A lifter's hub tilts 90 degrees on its mast and must lock every 15. This part carries the lock positions. Origin is the tilt pin's centre, X away from the glass, Y up.

It stands on a steel disc whose face is at x = -26 and whose top edge is at y = 47, and holds a 40 mm steel pivot boss. Mast cheeks stand 44 mm apart. The lock tooth is 8 mm wide and 25 mm thick and reaches in to 77 mm radius. It stands 85 degrees above X with the pane upright and 5 below X with it flat. Lifted, its tip is at 85.2 mm radius. A nose beside it, on the side away from the flat position, starts at 87 mm radius, 12.4 mm from the tooth's centre line, while the tooth is locked. Lifted, that corner is at 97.3 mm radius, 11.2 mm from the locked tooth's centre line. Tilt must end just past each end position, against the lifted tooth or nose.

A wrench must reach a 30 mm hexagon nut at y = -51 along X. Lock moment 690 N m. We build 300 a year.

Seven notches sit in a rim of 84 mm radius. They are at least 8.6 mm wide, for 0.6 mm of play. At the rim the moment becomes 8.2 kN. The metal between two notches is 11.5 mm wide at its root, 7 mm further in, so a 25 mm plate sees 104 MPa. S355 takes that with a factor of three and welds to disc and boss.

A horn rises beyond each end notch. One meets the nose; the other, 92 mm in radius, meets the lifted tooth. Tilt then ends about 0.4 degrees past the notch, and the tooth always drops in.

The lower edge stays at y = -27, which leaves 24 mm from the nut's axis for a socket wrench.

The outline is laser cut. Three 6.5 mm holes screw the blank to a fixture, where the 40.4 mm bore and all the notches are milled in one set-up, so their spacing follows the pivot.

The model, in build123d:

```python
"""Sector. The plate lies from z = 0 to 25; midway between the mast's cheeks is z = 12.5."""

import math
from build123d import *

PIVOT_H = 157
FOOT_RISE = 40
TILT_RANGE, TILT_STEP = 90, 15
BOSS_D = 40
SECTOR_T, SECTOR_R = 25, 84  # 400 kg upright put 8.2 kN and 105 MPa on a tooth, a third of its yield
NOTCH_W, NOTCH_ROOT, NOTCH_LEAD = 8.6, SECTOR_R - 7, 0.18  # the notches lead by the angle of their play, which the frame's weight takes up
HORN_ROOT, HORN_TIP = 13.4, [(103, 10.8), (100, 29)]  # seen from the first notch; the upright horn's face follows the way of the pawl's nose
FLAT_HORN_R, FLAT_HORN_CUT = 92, 0.9  # how far the flat horn rises, and by what angle the last notch is widened toward it
SECTOR_FOOT, SECTOR_EDGE = 44, -27  # the edge leaves a socket wrench its way to the hub nut
SECTOR_HOLES, SECTOR_HOLE_D = [(50, -8), (38, 38), (0, 55)], 6.5
LOCK_ANGLE = 45
DISC_T = 15
DISC_H = 116
DISC_FACE = DISC_H + DISC_T
WELD_PLAY = 0.4


def turned(point, angle):
    a = math.radians(angle)
    return (point[0] * math.cos(a) - point[1] * math.sin(a), point[0] * math.sin(a) + point[1] * math.cos(a))


NOTCH_ANGLES = [FOOT_RISE + LOCK_ANGLE + NOTCH_LEAD - tilt for tilt in range(0, TILT_RANGE + 1, TILT_STEP)]
FLAT_HORN_ANGLE = NOTCH_ANGLES[-1] - FLAT_HORN_CUT


def sector_outline():
    """About the tilt pin, X away from the glass. A horn at each end of the rim stops the lifted pawl; the notches' cutter forms the flat horn's face."""
    base = DISC_FACE - PIVOT_H
    horn = [turned(p, NOTCH_ANGLES[0]) for p in ((math.sqrt(SECTOR_R**2 - HORN_ROOT**2), HORN_ROOT), *HORN_TIP)]
    toe = (math.sqrt(FLAT_HORN_R**2 - SECTOR_EDGE**2), SECTOR_EDGE)
    tip, root = (turned((r, 0), FLAT_HORN_ANGLE) for r in (FLAT_HORN_R, SECTOR_R))
    with BuildSketch() as outline:
        with BuildLine():
            Polyline(*horn, (base, SECTOR_FOOT), (base, SECTOR_EDGE), toe)
            RadiusArc(toe, tip, -FLAT_HORN_R)
            Line(tip, root)
            RadiusArc(root, horn[0], -SECTOR_R)
        make_face()
    return outline.sketch


with BuildPart() as sector:
    extrude(sector_outline(), SECTOR_T, dir=(0, 0, 1))
    with BuildSketch():
        Circle((BOSS_D + WELD_PLAY) / 2)
        for angle in (*NOTCH_ANGLES, FLAT_HORN_ANGLE):
            with Locations(turned((NOTCH_ROOT + SECTOR_R / 2, 0), angle)):
                SlotCenterToCenter(SECTOR_R, NOTCH_W, rotation=angle)
        with Locations(*SECTOR_HOLES):  # fixture holes
            Circle(SECTOR_HOLE_D / 2)
    extrude(amount=SECTOR_T, mode=Mode.SUBTRACT)

result = sector.part
```
